Below a drone's belly plate, two 10 mm rails carry a 0.7 kg camera. Each rail passes through two soft rubber grommets, and this part holds one grommet under the plate. The rail's axis is 13 mm below the plate's underside. The grommet is a stock one for a 15 mm hole in a 6 mm panel, with lips of 18 mm diameter. The plate offers two 2.9 mm holes, 16 mm apart, centred over the rail in a line across it. In a 5 g landing with the camera at the very end of the rails, one hanger takes 24 N. Yearly need: 400.

The grommet settles most of this: a 15 mm bore in a plate exactly 6 mm thick. I chamfer both mouths of the bore by 0.5 mm so that the rubber goes in without being cut.

Round the bore I leave a ring of 22 mm outside diameter, 3.5 mm of wall, which also supports the grommet's 18 mm lips. The sides run straight up to a flat top 13 mm above the rail's axis. The top is 22 mm wide, enough for two M2.5 threads at 16 mm spacing with 1.75 mm of metal outside them. They are 5 mm deep, and the tap drill goes 1.35 mm deeper. Their inner edges stand 0.75 mm inside the bore's width, so depth matters here: the drill ends 2.1 mm short of the bore.

At 24 N the stress is trivial. Aluminium 6061 is chosen because it holds small threads, and the plain outline mills quickly from plate.

The model, in build123d:

```python
"""Rail hanger. The rail's axis is z, and y points up to the plate."""

from build123d import *

PITCH = {2: 0.4, 2.5: 0.45, 3: 0.5, 4: 0.7}
LEAD_IN = 0.5
RAIL_DROP = 13
HANGER_W = 22
HANGER_T = 6
HANGER_BORE = 15
HANGER_SCREWS = 16
HANGER_TAP = 5
DOWN = (Align.CENTER, Align.CENTER, Align.MAX)


def tapped_hole(d, depth):
    """A blind metric thread down from each current location, and the tap drill's run-out."""
    Cylinder(d / 2, depth, align=DOWN, mode=Mode.SUBTRACT)
    Cylinder((d - PITCH[d]) / 2, depth + 3 * PITCH[d], align=DOWN, mode=Mode.SUBTRACT)


def lead_in(d, size=LEAD_IN):
    """Chamfers the mouth of a hole that goes down from each current location."""
    Cone(d / 2, d / 2 + size, size, align=DOWN, mode=Mode.SUBTRACT)


with BuildPart() as hanger:
    with BuildSketch():
        Circle(HANGER_W / 2)
        Rectangle(HANGER_W, RAIL_DROP, align=(Align.CENTER, Align.MIN))
        Circle(HANGER_BORE / 2, mode=Mode.SUBTRACT)
    extrude(amount=HANGER_T / 2, both=True)
    with Locations((0, 0, HANGER_T / 2), Location((0, 0, -HANGER_T / 2), (180, 0, 0))):
        lead_in(HANGER_BORE)
    with Locations(Plane((0, RAIL_DROP, 0), x_dir=(1, 0, 0), z_dir=(0, 1, 0))):
        with GridLocations(HANGER_SCREWS, 0, 2, 1):
            tapped_hole(2.5, HANGER_TAP)

result = hanger.part
```
